A robot finger's root link is a wooden block with a micro servo at its far end. This part holds the servo to the wood. Datum: the servo's axis, with (y, z) across and along the finger, -y toward the palm.

- The servo's lugs sit 12 mm above this part, on two supports at (0, 8.5) and (0, -19.5). A countersunk M2 screw or a flush rivet head comes through from the far side at each.
- A bearing journal stands on the far side at (0, 0), held by an M2 screw.
- Also on the far side, on four of the five, a post at (-7, -7) carries a rod that moves the fingertip.
- The next link's leg turns about (0, 0), 0.8 mm off the far side, so nothing may stand proud there. Its web passes 13.6 mm from the axis.
- The wood is 22 mm wide and offers solid ground from z = -23 down to -42.
- Load: 0.24 N m about the axis.
- Five a year, indoors.

Everything here stands on two parallel faces, so a flat plate will do: 2 mm 6061-T6, laser-cut and tapped. 2 mm gives the journal's M2 screw a thread as deep as its diameter.

The holes for the servo's supports and the rod post are 2.3 mm, each with a 3.5 mm countersink on the face away from its post. Rivets and screws then end flush, and the leg passes freely.

The plate is 17 mm wide and runs 40 mm back along the wood. Two wood screws at (-5, -29) and (5, -36) hold it, 12.2 mm apart. The servo's stall torque puts 0.24 / 0.0122 = 20 N on each. Their holes are a close 2.25 mm, so the screws bear like dowels and the plate can't shift.

At the top it narrows and ends 12 mm from the axis, inside the web's sweep. A small lobe on the palm side gives the rod post its edge distance.

The part in CadQuery (millimetres):

```python
"""Servo plate."""

import cadquery as cq

M2 = 2
RIVET_D, RIVET_HEAD = 2.3, 3.5  # a spigot, peened flush into its countersink, which also takes a JCIS 10-70 No. 0 countersunk M2, type 3
WOOD_CLOSE = 2.25
SERVO_X = -8.5
LUG_HOLES = (8.5, -19.5)
SEAT_GAP = 0.5
SHEET = 2
SEAT_X = SERVO_X - SEAT_GAP
PLATE_X = SEAT_X - SHEET
SEAT_ENDS = (-22.5, 12)
PLATE_HALF = 8.5
PLATE_END = -40
PLATE_SCREWS = ((-5, -29), (5, -36))
ROD_START = (-7, -7)


def at_x(x):
    """A workplane with (y, z), facing +x."""
    return cq.Workplane("YZ", origin=(x, 0, 0))


LUG_POINTS = [(0, z) for z in LUG_HOLES]

# Seat of the servo in a root link, with the fixed end of the tip rod
lobe, top = ROD_START[0] - 3.5, SEAT_ENDS[1]
seat = at_x(SEAT_X)
back = cq.Workplane(cq.Plane(origin=(PLATE_X, 0, 0), xDir=(0, -1, 0), normal=(-1, 0, 0)))
result = (
    at_x(PLATE_X)
    .polyline([(-PLATE_HALF, PLATE_END), (PLATE_HALF, PLATE_END), (PLATE_HALF, 2), (3, top), (-3, top), (lobe, ROD_START[1] + 3),
               (lobe, ROD_START[1] - 4), (-PLATE_HALF, ROD_START[1] - 9)])
    .close()
    .extrude(SHEET)
    .edges("|X")
    .fillet(2.5)
    .copyWorkplane(seat)
    .pushPoints([(0, 0)])
    .hole(M2)
    .copyWorkplane(back)
    .pushPoints(LUG_POINTS)
    .cskHole(RIVET_D, RIVET_HEAD, 90)
    .copyWorkplane(seat)
    .pushPoints([ROD_START])
    .cskHole(RIVET_D, RIVET_HEAD, 90)
    .copyWorkplane(seat)
    .pushPoints(PLATE_SCREWS)
    .hole(WOOD_CLOSE)
)
```
